One long side of an aircraft's battery box has to let the power leads out. The box's floor and ends are a single folded aluminium strip, 1.5 mm thick, 300 mm long outside, with a 3 mm outside radius at its two lower corners. This side is welded against the strip's edges, and the lid rests on it 198 mm above the floor's underside.

Four pairs of 10 mm leads leave the box, the two leads of a pair 14 mm apart side by side. The pairs are centred ±34.5 and ±103.5 mm from the box's middle, 130 mm above the underside. A thin signal cable shares one of the openings. We stock rubber grommets for a 30 mm hole in 1.5 mm sheet, with a 26 mm bore.

In a hard landing the side carries half of 470 N between feet near its ends. Four a year, painted after welding.

Nothing here needs a fold: it is a flat sheet with four holes, cut by laser. I use 5052-H32, which welds to the aluminium strip, at the 1.5 mm that the grommets ask for.

The outline is 300 x 198 mm. Its corners have a 3 mm radius, so that the edge follows the folded strip and the weld runs round without a step.

A pair of leads measures 14 + 10 = 24 mm across and passes a grommet's 26 mm bore, so each pair gets one 30 mm hole. This also keeps each pack's leads apart from its neighbours'. The signal cable fits below a pair in the same bore.

Standing on edge, 198 mm deep, the sheet is far stronger than 235 N requires. Stiffening folds would add nothing.

CAD program (FreeCAD, mm):

```python
"""Box port wall."""

import FreeCAD as App
import Part
from FreeCAD import Vector

BOX_L = 300
BOX_H = 198
BOX_T = 1.5
BOX_BEND = 1.5
BOX_PORT, BOX_PORT_Z = 30, 130
PACK = (105, 66, 165)
PAD_T = 3
PACK_YS = [(k - 1.5) * (PACK[1] + PAD_T) for k in range(4)]
ports = PACK_YS

wall = Part.makeBox(BOX_L, BOX_H, BOX_T, Vector(-BOX_L / 2, 0, 0))
corners = [e for e in wall.Edges if abs(e.BoundBox.ZLength - BOX_T) < 0.01]
wall = wall.makeFillet(BOX_BEND + BOX_T, corners)
for y in ports:
    wall = wall.cut(Part.makeCylinder(BOX_PORT / 2, BOX_T + 2, Vector(y, BOX_PORT_Z, -1)))

result = wall
Part.show(result)
```
